Two shafts with eccentric weights shake the feeder. They run in a closed box under it, which also holds their oil. You design the trough that forms the box's front, bottom and rear.

Datum: the underside of the box's top plate, midway between the shafts.

- **Weights:** each sweeps a circle of 280 diameter, with its axis 150 to either side and 225 down, at 1,000 rpm.
- **Top plate:** flat, with an opening 600 along the feeder and 760 across. It extends at least 345 to either side.
- **End cheeks:** inner faces 780 apart. They reach 405 down and at least 335 to either side.

The trough must stay oil-tight while the whole box is shaken at about 5 g. Outside there is dust, rain and frost down to -10 °C. One per machine, 40 a year.

Oil and shaking both speak for few seams, so the trough is one 10 mm plate of S355, cut and bent into a U. Only its edges are welded, to the top plate and the two cheeks. There is no seam along the bottom.

Inside it is 620 wide and 380 deep. The weights reach 290 from the middle and 365 down, which leaves 20 at the sides and 15 below.

The two lower corners have an inside radius of 150. They follow the weights' circles of 140 radius, so little oil sits in dead corners. So wide a bend is also gentle on the plate, at 15 times its thickness.

The length is 780, to fit between the cheeks. Outside, the trough ends 15 short of the cheeks' edges at the bottom and at least 15 at the sides. That ledge takes a fillet weld all the way round. At the top its walls stand 10 outside the opening, on solid plate.

CAD program (build123d, mm):

```python
"""Vibrator sump. z = 0 is the upper face of the box's 25 mm top plate, so the brief's datum lies at z = -25."""

import math
from build123d import *

BEND_RADIUS = 2  # inside, in thicknesses
VIBRATOR_HALF = 390
MOUNT_T = 25
VIBRATOR_SUMP_SECTION = [(-310, -MOUNT_T), (-310, -405, 150), (310, -405, 150), (310, -MOUNT_T)]
VIBRATOR_SUMP_T = 10


def outline(corners, mode=Mode.ADD):
    """A polygon; a corner (u, v, radius) is rounded."""
    edges, stops = [], []
    for before, corner, after in zip(corners[-1:] + corners[:-1], corners, corners[1:] + corners[:1]):
        here = Vector(*corner[:2])
        if len(corner) > 2 and corner[2]:
            back, on = (Vector(*before[:2]) - here).normalized(), (Vector(*after[:2]) - here).normalized()
            half = math.acos(back.dot(on)) / 2
            reach = corner[2] / math.tan(half)
            stops.append((here + back * reach, here + (back + on).normalized() * corner[2] * (1 / math.sin(half) - 1), here + on * reach))
        else:
            stops.append((here,))
    for stop, following in zip(stops, stops[1:] + stops[:1]):
        if len(stop) == 3:
            edges.append(Edge.make_three_point_arc(*stop))
        if (following[0] - stop[-1]).length > 1e-6:
            edges.append(Edge.make_line(stop[-1], following[0]))
    face = Face(Wire(edges))
    add(face if face.normal_at().Z > 0 else -face, mode=mode)


def strip(line, thickness):
    """The section of a bent sheet. One face follows the line, the metal lies to its left (right, if negative); a corner's third number is that face's radius."""
    points = [Vector(*p[:2]) for p in line]
    ways = [(b - a).normalized() for a, b in zip(points, points[1:])]
    face, back, t = [], [], abs(thickness)
    for corner, point, come, go in zip(line, points, ways[:1] + ways, ways + ways[-1:]):
        across = point + Vector(-come.Y - go.Y, come.X + go.X) * (thickness / (1 + come.dot(go)))
        turn = come.cross(go).Z * thickness
        radius = 0 if abs(turn) < 1e-9 else corner[2] if len(corner) > 2 else t * (BEND_RADIUS + (turn > 0))
        face.append((point.X, point.Y, radius))
        back.append((across.X, across.Y, radius and radius + (-t if turn > 0 else t)))
    outline(face + back[::-1])


with BuildPart() as part:
    with BuildSketch(Plane.XZ):
        strip(VIBRATOR_SUMP_SECTION, -VIBRATOR_SUMP_T)
    extrude(amount=VIBRATOR_HALF, both=True)

result = part.part
```
